This sheet closes the rear of a control cabinet and carries the plate with its control gear, about 18 kg together. Datum: floor and vertical centreline, seen from the front.

It covers 900 mm of width from 115 to 678.5 high, on a welded steel frame whose uprights have their inner faces 408.5 mm either side. The top rail's underside is at 626.5. The gear plate measures 740 x 400, is centred at 390 high and stands 20 mm inside the sheet's outer face. Its four M6 fixings are on 700 x 360.

Lines enter from behind: mains, camera supply, camera data and a fence socket, all M20, and one M12 air union. Keep mains apart from signals. A 22 mm stop button belongs at the top right. Lock nuts are 24 across flats for M20 and 27 for the button.

A flat sheet of 1.5 mm DC01 does this, laser-cut, welded to the frame and coated with it. Four 8.7 mm holes on 700 x 360 take clinch standoffs. They lie 58.5 mm from the uprights, where the welded edge supports the sheet, so the gear's weight doesn't hang on its middle.

Left of the gear plate a strip of 38.5 mm is free, from 370 to 408.5. All five entries stand in it, at 390. An M20 nut is 27.7 mm over its corners, so it clears the plate by 6 mm and the upright by more than 4. The camera and fence entries are at 420, 470 and 520 high. Mains enters at 300, 120 mm below the nearest of them, and air at 210.

The stop button's 22.5 mm hole is at 388 across and 604 high, above the gear plate's top edge at 590 and clear of the rail.

CAD program (CadQuery, mm):

```python
"""Back panel, drawn flat as seen from the front: x from the centreline, y the height above the floor, the outer face on z = 0."""

import cadquery as cq

CAB_W = 900
CAB_BOTTOM = 115
DECK = 680
SHEET = 1.5
PANEL_H = DECK - SHEET - CAB_BOTTOM
PANEL_HOLE = 22.5
MAINS_INLET, CAMERA_INLET, DATA_INLET, GUARD_INLET, AIR_INLET = [(-390, z) for z in (300, 420, 470, 520, 210)]  # x, y
REAR_STOP_BUTTON = (388, 604)  # x, y
BACKPLATE_Z = 390
BACKPLATE_HOLES = (700, 360)


def corners(w, h, at=(0, 0)):
    return [(at[0] + i * w / 2, at[1] + j * h / 2) for i in (-1, 1) for j in (-1, 1)]


panel = (
    cq.Workplane("XY")
    .center(0, CAB_BOTTOM + PANEL_H / 2)
    .rect(CAB_W, PANEL_H)
    .extrude(SHEET)
    .faces(">Z")
    .workplane(origin=(0, 0, SHEET))
    .pushPoints(corners(*BACKPLATE_HOLES, (0, BACKPLATE_Z)))
    .hole(8.7)  # for the clinch standoffs
    .pushPoints([MAINS_INLET, CAMERA_INLET, DATA_INLET, GUARD_INLET])
    .hole(20.5)
    .pushPoints([REAR_STOP_BUTTON])
    .hole(PANEL_HOLE)
    .pushPoints([AIR_INLET])
    .hole(12.5)
)

result = panel
```
